This piece hangs an exoskeleton's leg on its corset and rocks 8° each way about a 12 mm fore-and-aft pin, which must turn with it, between fork faces 30.2 mm apart. Measured from the pin's axis (x outward, z up), it carries a hip housing, 80 mm across and 24 wide, centred at z −60, with four M4 threads 32° either side of its top and 5.5 mm off its middle, and a 6 mm dowel in its top; a 30 mm wide clevis, its back at x 34 from z 44 to 71, with four M3 threads 10.2 mm either way from its middle; and the walker's socket, by two cheeks 12 mm apart on a 4 mm rivet at x 47, z 57. The clevis brings 650 N sideways at z 57 and the housing 60 N m about its own axis, while a fixed 70 mm cylinder centred at z 57 reaches out to x 7.6 and its boss to x 12.3; six are needed a year.

The leg hangs below the pin and the push arrives above it, with a cylinder in between, so the arm has to crank outward round that cylinder. I mill it in one piece from 7075; six a year pay for no forging die.

- **Block:** 30 mm wide, which leaves 0.1 mm a side in the fork. Two M4 set screws clamp the pin so that it turns along.
- **Foot:** a 6 mm pad, 22 mm wide, hollowed to the housing's rim. Countersunk screws hold it, and a reamed hole takes the dowel, which carries 60 N m / 0.04 m = 1,500 N.
- **Arm:** 30 mm wide, 7.9 mm thick at the root of the slope and 6.5 mm where it stands upright. At the root, 650 N × 41 mm over 312 mm³ gives 85 MPa, low for 7075.
- **Ear:** 12 mm wide, on the arm's outer face, for the rivet.

Inside corners on the arm have 5.2 mm radii for a 10 mm cutter. It is anodised black.

The part in CadQuery (millimetres):

```python
"""Hip bracket. A block that rocks with the tilt pin, a foot for the hip housing, and a cranked plate with an ear for the walker's socket."""

from math import acos, cos, degrees, radians, sin
import cadquery as cq

HIP_DROP = 60
CLEAR = {3: 3.4, 4: 4.5, 5: 5.5, 6: 6.6}
SINK = {3: 6.8, 4: 9.1, 5: 11.3}  # for ISO 10642 heads
RIVET_PLAY = 0.1
HOUSING_D = 80
FOOT_R = 46
FOOT_W = 22
ROW_Z = 5.5
FOOT_END = 7.5
ROOT_R = 4.2
TOP_ROWS = (58, 122)
RIM_DOWEL_D, RIM_DOWEL_L = 6, 16  # passes the hip housing's torque to this bracket
TILT_ARM = 57
TILT_PIN_D = 12
BLOCK_X, BLOCK_TOP, ARM_Y, ARM_FILLET, TILT_SET_SCREWS = 16.5, 17, 15, 5.2, (8, -8)
CRANK_X, CRANK_Z, CRANK_ROOT = (34, 40.5), (42, 38), (7, 15)  # the arm's inner and outer face: where they stand upright, and where they leave the block
CLEVIS_Z = (44, 71)
CLEVIS_SCREW = 10.2
EAR_X = 47
EAR_R = 6
EAR_W = 12
SOCKET_X = 61


def rim(radius, angle):
    """A point (y, z) around the hip housing's axis."""
    return radius * cos(radians(angle)), radius * sin(radians(angle)) - HIP_DROP


TOP_FOOT = (TOP_ROWS[0] - FOOT_END, TOP_ROWS[1] + FOOT_END)
CLEVIS_MIDDLE = sum(CLEVIS_Z) / 2
CLEVIS_SCREWS = [(y * CLEVIS_SCREW, CLEVIS_MIDDLE + z * CLEVIS_SCREW) for y in (1, -1) for z in (1, -1)]

foot, seat, bevel = FOOT_W / 2, HOUSING_D / 2 - HIP_DROP, BLOCK_X - FOOT_W / 2
(inner, outer), top = CRANK_X, CLEVIS_Z[1]
hollows = [(foot, seat), (BLOCK_X, CRANK_ROOT[1]), (inner, CRANK_Z[0]), (CRANK_ROOT[0], BLOCK_TOP)]


def in_hollow(edge):
    middle = edge.Center()
    return any(abs(middle.x - x) < 0.01 and abs(middle.z - z) < 0.01 for x, z in hollows)


side = (
    cq.Workplane("XZ", origin=(0, 40, 0))
    .polyline([(-foot, -40), (foot, -40), hollows[0], (BLOCK_X, seat + bevel), hollows[1], (outer, CRANK_Z[1]), (outer, top), (inner, top), *hollows[2:],
               (-foot, BLOCK_TOP)])
    .close()
    .extrude(80)
    .edges("|Y").filter(in_hollow).fillet(ARM_FILLET)
)

# the foot lies on the housing's rim
first, last = TOP_FOOT
root = degrees(acos(ARM_Y / FOOT_R))
front = (
    cq.Workplane("YZ", origin=(-SOCKET_X, 0, 0))
    .moveTo(*rim(HOUSING_D / 2, first))
    .lineTo(*rim(FOOT_R, first))
    .threePointArc(rim(FOOT_R, (first + root) / 2), rim(FOOT_R, root))
    .lineTo(ARM_Y, top + 1)
    .lineTo(-ARM_Y, top + 1)
    .lineTo(*rim(FOOT_R, 180 - root))
    .threePointArc(rim(FOOT_R, (180 - root + last) / 2), rim(FOOT_R, last))
    .lineTo(*rim(HOUSING_D / 2, last))
    .threePointArc(rim(HOUSING_D / 2, 90), rim(HOUSING_D / 2, first))
    .close()
    .extrude(2 * SOCKET_X)
    .edges("|X").filter(lambda e: abs(abs(e.Center().y) - ARM_Y) < 0.01 and e.Center().z < 0).fillet(ROOT_R)
)

# The ear on the cranked plate, with the radii that the cutter leaves at its root.
reach = EAR_R + ARM_FILLET
neck = EAR_X - outer - ARM_FILLET
ear_origin = (outer, EAR_W / 2, TILT_ARM)
ear = (
    cq.Workplane("XZ", origin=ear_origin)
    .center((ARM_FILLET - 1) / 2, 0)
    .rect(ARM_FILLET + 1, 2 * reach)
    .extrude(EAR_W)
    .cut(cq.Workplane("XZ", origin=ear_origin).pushPoints([(ARM_FILLET, reach), (ARM_FILLET, -reach)]).circle(ARM_FILLET).extrude(EAR_W))
    .union(cq.Workplane("XZ", origin=ear_origin).center(ARM_FILLET + neck / 2, 0).rect(neck, 2 * EAR_R).extrude(EAR_W))
    .union(cq.Workplane("XZ", origin=ear_origin).center(EAR_X - outer, 0).circle(EAR_R).extrude(EAR_W))
)

bracket = side.intersect(front).union(ear)

# screws into the hip housing
for a in TOP_ROWS:
    plane = cq.Plane(origin=(0, *rim(FOOT_R, a)), xDir=(1, 0, 0), normal=(0, cos(radians(a)), sin(radians(a))))
    bracket = bracket.copyWorkplane(cq.Workplane(plane)).pushPoints([(ROW_Z, 0), (-ROW_Z, 0)]).cskHole(CLEAR[4], SINK[4], 90, depth=7)

# rim dowel
dowel_depth = RIM_DOWEL_L / 2 + 1.5
dowel_hole = (
    cq.Workplane("XZ", origin=(0, 0, seat))
    .polyline([(0, -0.5), (RIM_DOWEL_D / 2, -0.5), (RIM_DOWEL_D / 2, dowel_depth), (0, dowel_depth + 0.3 * RIM_DOWEL_D)])
    .close()
    .revolve(360, (0, 0, 0), (0, 1, 0))
)
bracket = bracket.cut(dowel_hole)

# tilt pin and its set screws, clevis screws, and the ear's rivet
bracket = (
    bracket
    .copyWorkplane(cq.Workplane("XZ", origin=(0, -ARM_Y, 0))).hole(TILT_PIN_D)
    .copyWorkplane(cq.Workplane("YZ", origin=(BLOCK_X, 0, 0))).pushPoints([(y, 0) for y in TILT_SET_SCREWS]).hole(4, BLOCK_X)
    .copyWorkplane(cq.Workplane("YZ", origin=(outer, 0, 0))).pushPoints(CLEVIS_SCREWS).hole(CLEAR[3], outer - inner + 1)
    .copyWorkplane(cq.Workplane("XZ", origin=(EAR_X, -EAR_W / 2, TILT_ARM))).hole(4 + RIVET_PLAY)
)

result = bracket
```
